A 140 g toy quadcopter flies on four propellers. This is the one that turns clockwise seen from above; 200,000 a year. Datum: the shaft's axis, heights from the body's joint.
1. Lift 0.34 N at 3,900 rpm in hover and 0.53 N at 4,840 rpm, for no more than 7.2 mN m.
2. Shaft: 2 mm, ending at 24.2 mm. From 20.2 mm up it has a flat 0.7 mm from the axis. A threaded M1.2 cross hole at 22.2 mm runs square to the flat.
3. The bush below ends at 12.8 mm; leave 0.5 mm of float.
4. A motor hood 18.2 mm high stands under the disc. Guard spokes leave 77 mm of radius at blade height.
5. It will hit walls and furniture. Buyers replace it themselves with a small screwdriver, and it must not fly off.

Because it will be flown into furniture, it is moulded in PP, which bends where a stiffer plastic would snap.

Torque for a given lift grows with diameter, but power falls. 146 mm uses most of the room and leaves 4 mm to the spokes' limit. The chord is widest near the root, 22 mm at 13 mm radius, and about 12 mm near the tip. The blade's slope falls from about 19 to 13 degrees between those places. Thickness goes from 1.3 to 0.8 mm, with 0.7 mm edges, whose filling is to be tested.

The bore's floor stops on the shaft's end and its flat meets the shaft's flat, so the cross holes line up by themselves. An M1.2 x 4 screw with a locking patch passes through the hub into the shaft's thread and holds the propeller against lift. PP creeps under the screw's head, so a plain screw would shake loose and let the propeller fly off.

The hub starts at 13.3 mm. A recess in its top keeps the walls near 1.3 mm, so the crown doesn't sink.

The part in CadQuery (millimetres):

```python
"""Clockwise propeller."""

import cadquery as cq

GEAR_HUB_Z = (-9.3, -6.5)
SHAFT_BORE = 2
SHAFT_TOP = 24.2
SHAFT_FLAT = (0.7, 20.2)
END_FLOAT = 0.5  # over the gear's hub, and under the propeller's
BUSH_LONG = 2
BUSH_Z = (GEAR_HUB_Z[1] + END_FLOAT, 10.8)
HUB_Z, HUB_D, HUB_RECESS, HUB_VENT = (BUSH_Z[1] + BUSH_LONG + END_FLOAT, 29), (5, 6.4), (3.8, 3.8), 1.1
CROSS_Z = SHAFT_TOP - 2
CROSS_SCREW = 1.2
CROSS_SEAT = 2.3
BLADE = [(0, -7.6, 7.6, 1.6, 0.3, 1.6, 1.3), (5.5, -7.7, 8.2, 0.8, 0.6, 3.6, 1.3), (13, -7.7, 13.3, 0.4, 2.2, 7.6, 1.1), (70.4, -6.1, 5.9, 1.6, 2.3, 4.4, 0.8), (73, -4.8, 4.2, 1.7, 2.3, 3.8, 0.8)]
BLADE_EDGE = 0.7


def turned(*profile):
    """A body of revolution about z from its (radius, height) corners."""
    return cq.Workplane("XZ").polyline(profile).close().revolve(360, (0, 0), (0, 1))


def blade_stations():
    """The sections of both blades, from tip to tip: x, and the upper face's three points (y, z) from -y to +y, and the thickness."""
    top = HUB_Z[1]
    one = [(r, [(lead, top - a), ((lead + trail) / 2, top - b), (trail, top - c)], thick) for r, lead, trail, a, b, c, thick in BLADE]
    return [(-r, [(-y, z) for y, z in reversed(points)], thick) for r, points, thick in reversed(one[1:])] + one


(low, top), (stem, crown), (recess, deep) = HUB_Z, HUB_D, HUB_RECESS

sections = []
for x, points, thick in blade_stations():
    under = [(y, z - t) for (y, z), t in zip(points, (BLADE_EDGE, thick, BLADE_EDGE))]
    section = (
        cq.Workplane("YZ", origin=(x, 0, 0))
        .moveTo(*points[0])
        .threePointArc(points[1], points[2])
        .lineTo(*under[2])
        .threePointArc(under[1], under[0])
        .close()
    )
    sections.append(section.val())
blades = cq.Workplane(obj=cq.Solid.makeLoft(sections, True))

hub = turned((0, low), (stem / 2, low), (stem / 2 + 0.1, top - deep - 3), (crown / 2, top - deep + 1), (crown / 2 + 0.05, top - 1), (crown / 2, top - 0.2), (crown / 2 - 0.2, top), (0, top))

# the bore's floor stops on the shaft's end and its flat clocks it, so the screw's holes line up
bore = SHAFT_BORE / 2
flat, start = SHAFT_FLAT
shaft_flat = (
    cq.Workplane("YZ")
    .polyline([(-bore - 0.2, start + 0.2), (-flat - 0.05, start + 0.8), (-flat - 0.02, SHAFT_TOP), (-bore - 0.2, SHAFT_TOP)])
    .close()
    .extrude(bore, both=True)
)
shaft_hole = turned((0, low), (bore + 0.3, low), (bore + 0.06, low + 0.3), (bore, SHAFT_TOP), (HUB_VENT / 2, SHAFT_TOP), (HUB_VENT / 2, top - deep), (recess / 2 - 0.1, top - deep), (recess / 2, top), (0, top)).cut(shaft_flat)

# the side screw's seat and hole
screw_seat = cq.Workplane("XZ", origin=(0, -CROSS_SEAT, CROSS_Z)).circle(1.25).extrude(1)
screw_hole = cq.Workplane("XZ", origin=(0, 0, CROSS_Z)).circle(CROSS_SCREW / 2 + 0.05).extrude(4, both=True)

result = blades.union(hub).cut(shaft_hole).cut(screw_seat).cut(screw_hole)
```
